- End wall of a steel fuel tank of about 100 L on a mobile machine.
- Datum: middle of the tank's floor, at the wall.
- It closes a folded 2 mm shell, 496 mm wide and 223 mm high inside, with 12 mm inner radii at the top.
- It carries welded threaded rings, 56 mm outside with M36 threads: one for the filling elbow, as high as possible, and one for the fuel cock, within 50 mm of the floor. It should be possible to connect either end.
- Leave at least 10 mm round each ring for its weld.
- Load: surging fuel, and the hoses' pull on the fittings.
- 120 a year.

Both ends get the same plate with both ports; the pair that isn't used is plugged. Two plugs cost less than a second part number, and the hoses can leave at either end.

The plate is laser-cut S235, which welds readily to the shell. It is 3 mm thick, against the shell's 2 mm, because it carries the fittings and their hoses. Its outline fills the shell: 496 x 223 mm with 12 mm top corners.

The filling port lies in the middle, 185 mm up. Its ring then ends 10 mm below the roof, just enough for the weld. The low port is 40 mm up, so its ring clears the floor by 12 mm; it sits 150 mm to one side. Both holes are 38 mm, so an M36 fitting passes freely and the ring covers the edge by 9 mm.

CAD program (build123d, mm):

```python
"""Tank wall."""

from build123d import *

M36 = 36
SKIN = 2
PANEL = 3
TANK = (1000, 500, 225)
FILLER_Z = 185
DRAIN_AT = (-150, 40)


def outline(*corners, mode=Mode.ADD):
    """Adds a closed outline to the sketch; a corner (u, v, radius) is rounded."""
    face = Face(Wire.make_polygon([corner[:2] for corner in corners]))
    for u, v, *radius in corners:
        if radius:
            face = face.fillet_2d(radius[0], [face.vertices().sort_by_distance((u, v, 0))[0]])
    add(face, mode=mode)


def mirrored(*half):
    """The corners of an outline that is symmetric about u = 0."""
    return [*half, *((-u, *rest) for u, *rest in half[::-1])]


def holes(diameter, *spots):
    with Locations(*spots):
        Circle(diameter / 2, mode=Mode.SUBTRACT)


def tank_wall_sketch():
    outline(*mirrored((TANK[1] / 2 - SKIN, 0), (TANK[1] / 2 - SKIN, TANK[2] - SKIN, 12)))
    holes(M36 + 2, (0, FILLER_Z))


with BuildPart() as part:
    with BuildSketch(Plane.YZ):
        tank_wall_sketch()
        holes(M36 + 2, DRAIN_AT)
    extrude(amount=PANEL / 2, both=True)

result = part.part
```
